- Carries a battery and a cargo container under a helicopter's frame, and comes off downward for a battery change.
- Datum: y aft from the mast, z up from this part's underside.
- Frame flanks: outer faces 116 mm apart. At z 66 each has 6 mm studs at y -255 and -65, with 2 mm under their heads, and M3 threads at y -160 and 30.
- Battery: 92 wide, 74 high, y -259 to 71, 4.6 kg. Two 16 mm straps hold it at y -238 and 10. A stop block ahead of it takes two M4 screws at y -267, 56 apart.
- Two 10 × 10 mm rails, their lower edges bevelled 1.5 mm, lie inside along the flanks. Each has M3 threads at z 7, every 50 mm from y -276 to 24.
- Container: 7 kg, four M5 screws from below into threads in the rails, 106 across, at y -34 and 34.
- Hard landing: 160 m/s² downward. Outdoors.
- 60 a year.

A U-shaped trough does the whole job: its floor carries the battery and its flanks reach up outside the frame. It is laser-cut and folded from 1.5 mm 5052, which takes a bend of one thickness inside. It is 116 mm wide inside, 329 mm long and 73 mm high.

For quick removal the flanks have hooked slots. The box goes up over the studs 8 mm too far forward, slides aft, and hangs while four M3 screws lock it.

In a hard landing battery and container pull with 11.6 × 160 = 1.86 kN. Its centre lies at y -37, nearer the rear screws. The four screws can carry that alone: 599 N on each of the rear two, 133 MPa on the sheet, and 329 N on each of the front two. Only 3.7 mm of metal lies above each stud, so the hooks may bend slightly until the screws bear. I accept that.

Slots lead the straps under the floor, so the container needs 3 mm spacers. Its screws and the stop's pass through plain holes. The container's four end 0.75 mm from the bend, and folding would pull laser-cut holes oval there. So the laser only marks their centres, and they are drilled to 5.5 mm after folding. The model shows them finished.

The part in CadQuery (millimetres):

```python
"""Keel box. Hangs on four studs in hooked slots, and is locked by four screws; it comes off forward and then down.

The origin lies on its underside at mid-length, 122.5 mm ahead of the mast. KEEL_Z, RAIL_Z and the heights in KEEL_HOLES count from the ground.
"""

import cadquery as cq

SIDES = (1, -1)
CLEAR = {3: 3.4, 4: 4.5, 5: 5.5, 6: 6.6, 8: 8.5}
FRAME_HALF = 56
PLATE_T = 2
SHEET_T = 1.5
PLATE_X = FRAME_HALF + PLATE_T
KEEL_SPAN, KEEL_Z, KEEL_H, KEEL_SLIDE, STUD_D = (-287, 42), 328, 73, 8, 6
KEEL_HOLES = [(y, 394) for y in (-255, -160, -65, 30)]
KEEL_STUDS, KEEL_LOCKS = KEEL_HOLES[::2], KEEL_HOLES[1::2]
RAIL_W = 10
RAIL_Z = 335
RAIL_HOLES, CARGO_HOLES = [-276 + 50 * k for k in range(7)], (-34, 34)  # the container hangs under the mast
CARGO_X = PLATE_X - RAIL_W / 2
KEEL_PACK = (92, 330, 74)
KEEL_PACK_Y = -94
KEEL_STRAPS = (-238, 10)
PACK_PAD = 3
STOP = (80, 10, 15)
STOP_SCREWS = (-28, 28)
STRAP_W = 16


def channel(half, height, length):
    """Sheet bent to a U along y, with an inside radius of one thickness."""
    inner = half - SHEET_T
    outside = (
        cq.Workplane("XY")
        .box(2 * half, length, height, centered=(True, True, False))
        .edges("|Y and <Z").fillet(2 * SHEET_T)
    )
    inside = (
        cq.Workplane("XY", origin=(0, 0, SHEET_T))
        .box(2 * inner, length, height - SHEET_T, centered=(True, True, False))
        .edges("|Y and <Z").fillet(SHEET_T)
    )
    return outside.cut(inside)


KEEL_Y, KEEL_L = sum(KEEL_SPAN) / 2, KEEL_SPAN[1] - KEEL_SPAN[0]
STOP_Y = KEEL_PACK_Y - (KEEL_PACK[1] + STOP[1]) / 2 - PACK_PAD

part = channel(PLATE_X + SHEET_T, KEEL_H, KEEL_L)

r = STUD_D / 2 + 0.3
slot = (
    cq.Workplane("YZ")
    .moveTo(KEEL_SLIDE + r, 12)
    .lineTo(KEEL_SLIDE + r, 3 - r)
    .tangentArcPoint((KEEL_SLIDE + r - 3, -r), relative=False)
    .lineTo(3 - r, -r)
    .tangentArcPoint((-r, 3 - r), relative=False)
    .lineTo(-r, r - 3)
    .tangentArcPoint((3 - r, r), relative=False)
    .lineTo(KEEL_SLIDE - r - 1, r)
    .tangentArcPoint((KEEL_SLIDE - r, r + 1), relative=False)
    .lineTo(KEEL_SLIDE - r, 12)
    .close()
    .extrude(70, both=True)
)
for y, z in KEEL_STUDS:
    part = part.cut(slot.translate((0, y - KEEL_Y, z - KEEL_Z)))

part = part.cut(
    cq.Workplane("YZ")
    .pushPoints([(y - KEEL_Y, z - KEEL_Z) for y, z in KEEL_LOCKS])
    .circle(3.8 / 2)
    .extrude(70, both=True)
)
part = part.cut(
    cq.Workplane("YZ")
    .pushPoints([(y - KEEL_Y, RAIL_Z - KEEL_Z) for y in RAIL_HOLES])
    .circle(CLEAR[3] / 2)
    .extrude(70, both=True)
)

# the battery's straps
part = part.cut(
    cq.Workplane("XY")
    .pushPoints([(s * (KEEL_PACK[0] / 2 + 1), y - KEEL_Y) for s in SIDES for y in KEEL_STRAPS])
    .slot2D(STRAP_W + 3, 2, 90)
    .extrude(SHEET_T)
)

# drilled after folding, since they end close to the bend; the laser only marks their centres
part = part.cut(
    cq.Workplane("XY")
    .pushPoints([(s * CARGO_X, y - KEEL_Y) for s in SIDES for y in CARGO_HOLES])
    .circle(CLEAR[5] / 2)
    .extrude(SHEET_T)
)
part = part.cut(
    cq.Workplane("XY")
    .pushPoints([(x, STOP_Y - KEEL_Y) for x in STOP_SCREWS])
    .circle(CLEAR[4] / 2)
    .extrude(SHEET_T)
)

result = part
```
